A radio amplifier giving off 2 W rides on top of a drone's front arm, inside a cover. Design the lower half that closes this housing round the arm.

Take the arm's axis as datum, with the housing's middle at x = 0. The arm is a 27 mm tube. The cover meets your part in the plane of the axis. Its edge is 74 mm long and 40 mm wide, narrowing over the last 10 mm to 31.6 mm at each end. It has pilot holes for 2.2 mm tapping screws at x = ±22, y = ±16.5, 8 mm deep.

The rotor turns below, so stay within 30 mm of the axis. Air must get in from beneath, and rain must get out. When the arm is folded, this part rests on the fuselage's side with about 7 N. Make 300 a year.

The loads are small, so the wall can be thin: 1.8 mm below and 1.7 mm at the sides, in printed PA12. Nylon lets radio waves through and does not scratch the fuselage when the arm rests on it. Printing suits vents on sloping faces, which a simple two-part mould could not release.

The tray reaches 16.6 mm below the axis, so it stays shallow over the rotor. Each end is solid for 5 mm and bored to 27.1 mm, which seats it on the tube. Between the ends the inside stands clear of the tube, so air can move round it.

Six vents a side, 3 × 2.4 mm, sit on the 45-degree lower bevels, where they admit air and drain water down to about 3 mm above the floor, far below the amplifier. Alone they would keep those last 3 mm of rain in the tray, so its floor has four 4 mm drain holes, at x = ±28, y = ±8. The screws enter from below. Their heads seat 3 mm under the joint, deep in 4.6 mm wells, so the screws cannot touch the fuselage. Nor can the wells' rims, since the bosses end 8.5 mm below the axis, inside the bevels. If they reached 10 mm, they would stand up to 0.8 mm proud, and the folded arm would rest on a 0.9 mm edge that may mark the fuselage.

The part in build123d (millimetres):

```python
"""Radio tray."""

import math
from functools import cache
from build123d import *

ARM_D = 27
RADIO_LENGTH = 74
RADIO_SCREWS = (44, 33)
RADIO_DRAINS = (56, 16)
RADIO_SEAT = -3
RADIO_CEILING = 22
UP = (Align.CENTER, Align.CENTER, Align.MIN)
X = Vector(1, 0, 0)
Z = Vector(0, 0, 1)
SIDES = (1, -1)


def aim(at, way, across=None):
    """A place whose z axis points along way."""
    return Plane(origin=Vector(at), x_dir=across, z_dir=Vector(way)).location


def grid(width, height):
    return [(a * width / 2, b * height / 2) for a in SIDES for b in SIDES]


def both_sides(half):
    """A closed outline from its right half."""
    return half + [(-x, y) for x, y in reversed(half) if x]


def boss(at, way, d, length, d_end=None, mode=Mode.ADD):
    """A round boss at a place, or at each of a list of places."""
    with Locations(*[aim(place, way) for place in (at if isinstance(at, list) else [at])]):
        if d_end:
            Cone(d / 2, d_end / 2, length, align=UP, mode=mode)
        else:
            Cylinder(d / 2, length, align=UP, mode=mode)


def bore(at, way, d, depth, d_end=None):
    boss(at, way, d, depth, d_end, Mode.SUBTRACT)


def outline(points, radius=0, grow=0):
    with BuildSketch() as shape:
        turn = sum(a[0] * b[1] - a[1] * b[0] for a, b in zip(points, points[1:] + points[:1]))
        Polygon(*(points if turn > 0 else points[::-1]), align=None)
        if grow:
            offset(amount=grow, kind=Kind.INTERSECTION)
        if radius:
            fillet(shape.vertices(), radius)
    return shape.sketch


def rounded(width, height, radius, at=(0, 0)):
    with BuildSketch() as shape:
        with Locations(at):
            RectangleRounded(width, height, radius)
    return shape.sketch


def prism(plane, sketch, length, taper=0):
    with BuildPart() as solid:
        extrude(plane * sketch, amount=length, dir=plane.z_dir, taper=taper)
    return solid.part


@cache
def radio_housing():
    """Both halves as one, round the tube."""

    def section(x, half, top, bottom, flat):
        points = both_sides([(flat, -bottom), (half, 8 - bottom), (half, top - 9), (flat, top)])
        return Plane.YZ.offset(x) * outline(points, 2.5)

    def vent(x, side, z, length):
        return prism(Plane((x, side * 16.2, z), x_dir=X, z_dir=(0, side, math.copysign(1, z))).offset(-3.6), rounded(3, length, 0.8), 6)

    end, screws = RADIO_LENGTH / 2, [Vector(at) for at in grid(*RADIO_SCREWS)]
    with BuildPart() as shell:
        loft([section(-end, 15.8, 16, 15.8, 7), section(10 - end, 20, 24, 16.6, 12), section(end - 10, 20, 24, 16.6, 12), section(end, 15.8, 16, 15.8, 7)], ruled=True)
        loft([section(5 - end, 15.5, 17, 14.5, 8), section(11 - end, 18.3, RADIO_CEILING, 14.8, 11.2), section(end - 11, 18.3, RADIO_CEILING, 14.8, 11.2), section(end - 5, 15.5, 17, 14.5, 8)],
             ruled=True, mode=Mode.SUBTRACT)
        boss([at - Z * 8.5 for at in screws], Z, 6.4, 18.5)  # they end inside the lower bevels
        bore((-end, 0, 0), X, ARM_D + 0.1, RADIO_LENGTH)
        bore(screws, Z, 1.7, 8)
        bore(screws, -Z, 2.5, 20)
        bore([(x, y, 0) for x, y in grid(*RADIO_DRAINS)], -Z, 4, 20)  # drains in the floor, below the vents
        bore([at + Z * RADIO_SEAT for at in screws], -Z, 4.6, 20)
        add([vent(4.8 * k - 16.8, side, 19.5, 4.5) for side in SIDES for k in range(8)] + [vent(4.8 * k - 12, side, -12.6, 2.4) for side in SIDES for k in range(6)], mode=Mode.SUBTRACT)
    return shell.part


def radio_half(keep):
    with BuildPart() as half:
        add(radio_housing())
        split(bisect_by=Plane.XY, keep=keep)
    return half.part


@cache
def make_radio_tray():
    return radio_half(Keep.BOTTOM)


result = make_radio_tray()
```
